A robot's hose bundle hangs in a clamp well above the forearm. This part holds that clamp up. Datum: the forearm's axis; heights are square to it.

- Bottom: a steel socket of 8.1 mm bore, from 51.5 mm (floor) to 65.5 mm (mouth).
- Top: the hose clamp's M8 nut, its face at 348 mm, with 14 mm of thread. A lock nut 6.8 mm high goes below it.
- Hose centre: at 388 mm.
- Load: the hose pulls with 30 N along the forearm.
- It may spring a little, but must not stay bent.
- Dust, splashes, weld spatter.
- 300 a year.

Socket and nut both suit an 8 mm bar, so the question is what steel it must be. Where the bar leaves the socket, 30 N x 0.3225 m makes 9.7 N m, or about 190 MPa. Mild steel yields at 235 and would leave little reserve. Bar of 42CrMo4 that comes quenched and tempered has plenty, and needs no heat treatment after cutting.

The stay is a straight piece 308.5 mm long with 1 mm chamfers. It fills the socket to its floor and enters the nut by 12 mm. Under the full pull it springs about 8 mm.

Only the top is threaded. There the bending is small, while a thread at the socket would raise the stress to about 365 MPa on its core. That is why the lower end is plain and bonded.

The model, in CadQuery:

```python
"""Long stay. z = 0 is its lower end, on the socket's floor, 51.5 mm above the forearm's axis; z runs up to the hose clamp."""

import cadquery as cq

LEAD = 0.5  # lead-in chamfer
FORE_R = 37
HOSE = 38
LINER_THICK = 2.5
PIPE_CLAMP = {FORE_R: (3, 8, 6), HOSE / 2: (2, 4, 16.5)}  # the strap's thickness, the gap between the ears, the nut's length
STAY = 8
STAY_GRIP = 12
STAY_FOOT = 17
STAY_SOCKET = 14
FORE_STAY = 388


def boss_end(radius):
    thick, _, nut = PIPE_CLAMP[radius]
    return radius + LINER_THICK + thick + nut


LONG_STAY_START = boss_end(FORE_R) + STAY_FOOT - STAY_SOCKET
LONG_STAY = FORE_STAY - boss_end(HOSE / 2) + STAY_GRIP - LONG_STAY_START

result = (
    cq.Workplane("XY")
    .circle(STAY / 2)
    .extrude(LONG_STAY)
    .edges("%CIRCLE")
    .chamfer(2 * LEAD)
)
```
